Squeegee and flood blade of a ribbon screen printer each move up and down on a pair of these, 78 mm apart, which join the blade's carrier below to a yoke above that an air cylinder moves. Each slides in two bronze bushes, 16 mm in bore and 20 mm long, with 68 mm over their outer ends, through a stroke of 30 mm and 8 mm of adjustment either way; carrier and yoke have faces 272 mm apart, each with a clearance hole for an M6 screw on the sliding axis, and the parts are put in from below. In the worst case the squeegee's edge, 211 mm below the lower bush, takes 110 N sideways and 185 N upward, the latter up to 45 mm to the side of the pair, 600 times an hour; the yearly need is 240.

Bending at the lower bush is the load to check. The pair takes 110 N × 211 mm + 185 N × 45 mm = 31.5 N·m, so each rod sees 15.8 N·m / 398 mm³ = 40 MPa, which C45 carries easily.

The rod is one plain cylinder, 272 mm long, since a collar under the yoke would not pass the bushes from below. That makes it a piece of bright bar: sawn, faced square, tapped at both ends and ground. The ground diameter is 15.95 mm; hard chrome goes over it and leaves a few hundredths of a millimetre of play in the 16 mm bushes. The chrome gives the bronze a hard, smooth surface to run on at every print.

Each end has an M6 thread 16 mm deep, so a screw draws carrier or yoke flat against the end face. Both holes end about 20 mm from the faces, and the section at the loaded bush stays solid.

CAD program (FreeCAD, mm):

```python
"""Blade rod."""

import FreeCAD as App
import Part
from FreeCAD import Vector

PITCH = {3: 0.5, 4: 0.7, 5: 0.8, 6: 1, 8: 1.25, 10: 1.5, 12: 1.75, 16: 2, 20: 2.5}
BLADE_ROD_D = 16
BLADE_ROD_GROUND_D = BLADE_ROD_D - 0.05  # f7 over its chrome, for ISO 2795 bushes that close to H7
YOKE_Z = 176
PIVOT_Z = -108
CARRIER_H = 24


def drill(a, b, d):
    return Part.makeCylinder(d / 2, abs(b - a), Vector(0, 0, min(a, b)))


def tap(mouth, depth, m):
    """Blind tapped holes, drilled three pitches deeper than the thread. The depth is signed along the axis."""
    thread = drill(mouth, mouth + depth, m)
    core = drill(mouth, mouth + depth * (1 + 3 * PITCH[m] / abs(depth)), round(m - PITCH[m] + 0.01, 1))
    return thread.fuse(core)


def shaft(d, length, edge=0.5):
    """A turned piece with both ends chamfered."""
    rod = Part.makeCylinder(d / 2, length)
    return rod.makeChamfer(edge, [e for e in rod.Edges if isinstance(e.Curve, Part.Circle)])


length = YOKE_Z - PIVOT_Z - CARRIER_H / 2
p = shaft(BLADE_ROD_GROUND_D, length)
p = p.cut(tap(0, 16, 6))
p = p.cut(tap(length, -16, 6))

result = p.removeSplitter()
Part.show(result)
```
